- Holds a drone's battery down in its bay. The pack must snap in by itself and be freed with one thumb.
- Datum: the battery's rear face, y to the rear; heights from the latch pocket's floor.
- The pack's rail stands out to y 2.4, 10 mm wide; its top is 0.15 below the floor level. A moulding mark up to 0.5 high may stand on the middle of the rail's back.
- Pocket: 10.5 wide, 3.15 deep under a cover plate, ending at y 18.6.
- The plate, 1.2 thick, has a window 8.6 wide from y 13 to 18.2 for the thumb.
- Spring: 2.8 mm outside, 10.6 long when shut, bearing on the pocket's end; 3.2 N shut, 6.4 N drawn.
- Load: the 225 g pack hangs on it when the aircraft is turned over, 2.2 N, and a squeezed foam seal under the pack pushes the same way.
- Outdoors in rain; 10,000 a year.

A slider pressed by the spring does both jobs. It is moulded in acetal, which runs dry in its pocket.

The body is 10 mm wide and 3 mm high. Its nose reaches over the rail by 2.1 mm, and the 2.8 mm travel clears it by 0.7 mm. The nose slopes on top, so the descending pack pushes it back. A relief 5 mm wide and 0.7 mm deep in the nose passes the mark on the rail.

The rear is a fork with a 3.3 mm slot, in which the spring lies, so spring and latch share the same height. The thumb rib, 8 x 2.4 mm, bridges the fork and stands 2.6 mm above it, through the window. The window's ends stop it in both directions. Even with the seal's push the nose is lightly loaded; its size comes from the grip and the moulding.

CAD program (CadQuery, mm):

```python
"""Latch, drawn shut. The battery's rear face lies at y = -7 here; z = 0 is the pocket's floor."""

import cadquery as cq

PACK_REAR = -7
RELIEF_W, RELIEF_DEPTH = 5, 0.7  # the relief in the nose clears the moulding mark on the rail's back
LATCH_W = 10
LATCH_H = 3
LATCH_RAMP = 3
THUMB_Y = 7.2
THUMB_L = 2.4
THUMB_W = 8
LATCH_NOSE, LATCH_FORK, LATCH_TAIL = PACK_REAR + 0.3, 1, THUMB_Y + THUMB_L / 2
SPRING_D = 2.8
THUMB_H = 2.6


def block(width, y0, y1, height):
    return cq.Workplane("XY", origin=(0, y0, 0)).box(width, y1 - y0, height, centered=(True, False, False))


# the nose's slope lets the pack push it aside
latch = (
    cq.Workplane("YZ")
    .polyline([(LATCH_NOSE, 0), (LATCH_TAIL, 0), (LATCH_TAIL, LATCH_H), (LATCH_NOSE + LATCH_RAMP, LATCH_H), (LATCH_NOSE, 0.6)])
    .close()
    .extrude(LATCH_W / 2, both=True)
    .cut(block(RELIEF_W, LATCH_NOSE, LATCH_NOSE + RELIEF_DEPTH, LATCH_H))
    .cut(block(SPRING_D + 2 * 0.25, LATCH_FORK, LATCH_TAIL, LATCH_H))
)

# the thumb's rib bridges the spring
thumb = (
    cq.Workplane("XY", origin=(0, THUMB_Y, LATCH_H))
    .rect(THUMB_W, THUMB_L)
    .extrude(THUMB_H)
    .edges("|Z")
    .fillet(0.6)
    .faces(">Z")
    .edges()
    .fillet(0.5)
)

result = latch.union(thumb)
```
